A guide roller beside a shear's side frame runs on this fixed pin, which is put in from outside through a bore of 115 mm; from the frame's outer face the bore is 120 mm long and starts with a recess 135 mm across and 12 mm deep. The roller is 60 mm wide, its bronze bush has an 80.0 mm bore with 2 mm chamfers, and its middle stands 227 mm in from the outer face, where it presses horizontally on the pin with up to 130 kN while it turns back and forth at each stroke. A retaining washer of 100 mm, with three 11 mm holes on a 52 mm circle and a 24 mm middle hole, closes the inner end, through which the roller must be greased; 120 pins are needed a year.

The pin is a cantilever. From the end of the bore to the roller's middle is 107 mm, so a body of full bore diameter bends at 130,000 × 107 / 149,500 = 93 MPa. Heat-treated 42CrMo4 leaves a wide margin, and its roller seat can be induction hardened against wear.

The body is 115.05 mm, a press fit. A 130 mm head sinks into the recess and sets the depth. At 196.5 mm the pin steps down to a 79.9 mm seat, which gives the bush 0.1 mm of play. The step has a 2 mm fillet, which the bush's chamfer clears; bending there is about 79 MPa.

Both seats are turned in one chucking, so that they share an axis, and then ground. Three M10 threads in the end hold the washer. A grease hole enters between them and leaves at the top of the seat, a quarter turn from the load.

CAD program (build123d, mm):

```python
"""Lower pin. z runs inward from the frame's outer face, and -x points up in the machine."""

import math
from build123d import *

RIGHT = (1, 0, 0)
REAR = (0, 1, 0)
DOWN = (0, 0, -1)
CUT = Mode.SUBTRACT
INSIDE, HOUSING_T = 1410, 60  # from the middle to a housing's inner face
OUTSIDE = INSIDE + HOUSING_T
BOSS_BORE = 115
GUIDE_X = 1243
ROLLER_W = 60
ROLLER_PIN = 80
PIN_HEAD_T = 12
WASHER_PCD = 52
M10X1 = (10, 1)  # grease nipples
METRIC = {3: (0.5, 5.5, 2.5, 5.5, 2.4), 4: (0.7, 7, 3, 7, 3.2), 5: (0.8, 8.5, 4, 8, 4.7), 6: (1, 10, 5, 10, 5.2), 8: (1.25, 13, 6, 13, 6.8), 10: (1.5, 16, 8, 16, 8.4),
          12: (1.75, 18, 10, 18, 10.8), 16: (2, 24, 14, 24, 14.8), 20: (2.5, 30, 17, 30, 18), 24: (3, 36, 19, 36, 21.5), 30: (3.5, 45, 22, 46, 25.6)}
QUENCH_R = 1
RUN_OUT = (3, 1.2)  # a grinding wheel's run-out before a shoulder: width, depth


def aim(at, way, across=None):
    """The place at a point whose z runs along way."""
    return Plane(at, across or (REAR if way[0] else RIGHT), way).location


def circle_of(count, diameter, start=0):
    return [polar(diameter / 2, start + 360 * k / count) for k in range(count)]


def polar(radius, angle):
    return radius * math.cos(math.radians(angle)), radius * math.sin(math.radians(angle))


def outline(points):
    """A polygon; a third number rounds that corner."""
    if sum(a[0] * b[1] - b[0] * a[1] for a, b in zip(points, points[1:] + points[:1])) < 0:
        points = points[::-1]
    with BuildSketch() as sketch:
        Polygon(*[p[:2] for p in points], align=None)
        for u, v, radius in (p for p in points if len(p) == 3):
            fillet(sketch.vertices().sort_by_distance((u, v, 0))[0], radius)
    return sketch.sketch


def turned(profile, mode=Mode.ADD):
    """Revolves a profile of (diameter, z) about z."""
    revolve(Plane.XZ * outline([(d / 2, *rest) for d, *rest in profile]), Axis.Z, mode=mode)


def rounds(points, way, diameter, length, mode=Mode.ADD):
    with Locations(*[aim(at, way) for at in points]):
        Cylinder(diameter / 2, length, align=(Align.CENTER, Align.CENTER, Align.MIN), mode=mode)


def holes(points, way, diameter, depth, counterbore=None):
    rounds(points, way, diameter, depth, CUT)
    if counterbore:
        rounds(points, way, *counterbore, CUT)


def thread_of(size):
    """Major diameter and pitch."""
    return size if isinstance(size, tuple) else (size, METRIC[size][0])


def tap_drill(size):
    diameter, pitch = thread_of(size)
    return round(diameter - pitch, 1) if diameter < 14 else round(2 * (diameter - pitch)) / 2


def tapped(points, way, size, depth):
    """Blind threads, drilled three pitches deeper."""
    diameter, pitch = thread_of(size)
    holes(points, way, tap_drill(size), depth + 3 * pitch, (diameter, depth))


ROLLER_SHOULDER = OUTSIDE - GUIDE_X - ROLLER_W / 2 - 0.5
ROLLER_END = ROLLER_SHOULDER + ROLLER_W + 1
journal = BOSS_BORE + 0.05
throw = 0

seat, neck = ROLLER_PIN - 0.1, round(journal) - 2 * RUN_OUT[1]
with BuildPart() as pin:
    turned([(0, 1), (BOSS_BORE + 13, 1), (BOSS_BORE + 15, 2), (BOSS_BORE + 15, PIN_HEAD_T), (journal, PIN_HEAD_T),
            (journal, ROLLER_SHOULDER - 3), (journal - 2, ROLLER_SHOULDER), (0, ROLLER_SHOULDER)])
    turned([(neck, PIN_HEAD_T, QUENCH_R), (journal, PIN_HEAD_T), (journal, PIN_HEAD_T + RUN_OUT[0]), (neck, PIN_HEAD_T + RUN_OUT[0], QUENCH_R)], CUT)
    with BuildPart(mode=Mode.PRIVATE) as stub:
        turned([(0, -1), (seat + 6, -1), (seat + 6, 0), (seat, 0, 2), (seat, ROLLER_W), (seat - 2, ROLLER_W + 1), (0, ROLLER_W + 1)])
        holes([(0, 0, ROLLER_W + 1)], DOWN, tap_drill(M10X1), ROLLER_W / 2 + 5, (M10X1[0], 8))
        holes([(-ROLLER_PIN / 2, 0, ROLLER_W / 2 + 0.5)], RIGHT, 5, ROLLER_PIN / 2 - 2)
    with Locations((throw, 0, ROLLER_SHOULDER)):
        add(stub.part)
    tapped([(throw + x, y, ROLLER_END) for x, y in circle_of(3, WASHER_PCD)], DOWN, 10, 20)

result = pin.part
```
